Under a drone that lands on grass, gravel and concrete, each end of its two tubular runners needs a soft foot; that makes 600 a year. The runner is 20 mm across. Measured outward from the centre of the leg fitting on it, the fitting takes up the first 13 mm or so, the runner ends at 165 and its end cap at 168. The fitting's lowest point lies 16.6 below the runner's axis and should stay off the ground as the craft sets down gently. Each foot carries 194 N at rest with full cargo, and more on touchdown.

Softness and grip are all that is asked, so this is a length of foam tube, cut to size. It needs no mould and is cheap to replace when it wears.

The bore is 19 mm on a 20 mm runner, so it grips by its own stretch and can be pulled off without tools. At 37 mm outside, the wall is 9 mm and the runner's axis rides 18.5 mm up. The leg fitting then clears flat ground by about 2 mm before the foam is pressed; whether 194 N uses that up has to be tested. On a hard landing the foam gives more than that and the fitting touches, which I accept in return for a slim foot.

It is 153 mm long, from 17 to 170 mm. It starts just clear of the fitting and ends 2 mm past the cap, so that foam and not the cap meets the ground first.

The model, in CadQuery:

```python
"""Skid sleeve. x = 0 is its inner end, 17 mm out from the leg fitting's centre, and x runs outward along the runner.

FOAM_FROM and FOAM_TO count from the runner's middle, which lies 165 mm inward of that centre.
"""

import cadquery as cq

LEG = 20
FOAM_D, FOAM_FROM, FOAM_TO = 37, 182, 335

FOAM_BORE = LEG - 1

result = cq.Workplane("YZ").circle(FOAM_D / 2).circle(FOAM_BORE / 2).extrude(FOAM_TO - FOAM_FROM)
```
